The elbow of a folding pipe arm consists of two cheek plates, 441.2 mm apart inside, that must stay square to each other while up to 10 kN of side force passes through them. With the line through the two upper pins as datum, the cheeks' top edge is 115 mm above it and a round spacer already joins them 415 mm below; the links' eyes swing to within 47 mm of the middle on both sides, and one link's tail sweeps below the middle almost up to the pin line. It is an outdoor, salty place, and one elbow goes into each of 12 machines a year.

There is one free slot between the swinging links: a narrow upright strip in the middle, above the pin line. A plate on edge suits it. It runs from 15 to 105 mm above the pins, so it misses the link's tail below and leaves 10 mm under the cheeks' top edge for the weld. At 19.05 mm thick it keeps more than 35 mm to the eyes on either side.

With the spacer as the second rung, about 475 mm lower, racking bends the tie's ends with 10 kN x 0.475 m / 4 = 1.2 kN·m. On a section 90 mm deep that is about 46 MPa. S355 plate, laser-cut to 441.2 x 90 mm, needs only the oxide ground off its cut edges and its long edges rounded to about 2 mm, so that the paint holds in salty air, before it is welded between the cheeks and painted.

The part in FreeCAD (millimetres):

```python
"""Elbow tie, laid flat: x runs from cheek to cheek, and y up from the line through the upper pins."""

import FreeCAD as App
import Part
from FreeCAD import Vector

T19 = 19.05
T25 = 25.4
ARM_OUT = 246  # from the middle to the cheeks' outer faces
ARM_IN = ARM_OUT - T25

thickness = T19

# The plate lies evenly about z = 0.
result = Part.makeBox(2 * ARM_IN, 105 - 15, thickness, Vector(-ARM_IN, 15, -thickness / 2))
Part.show(result)
```
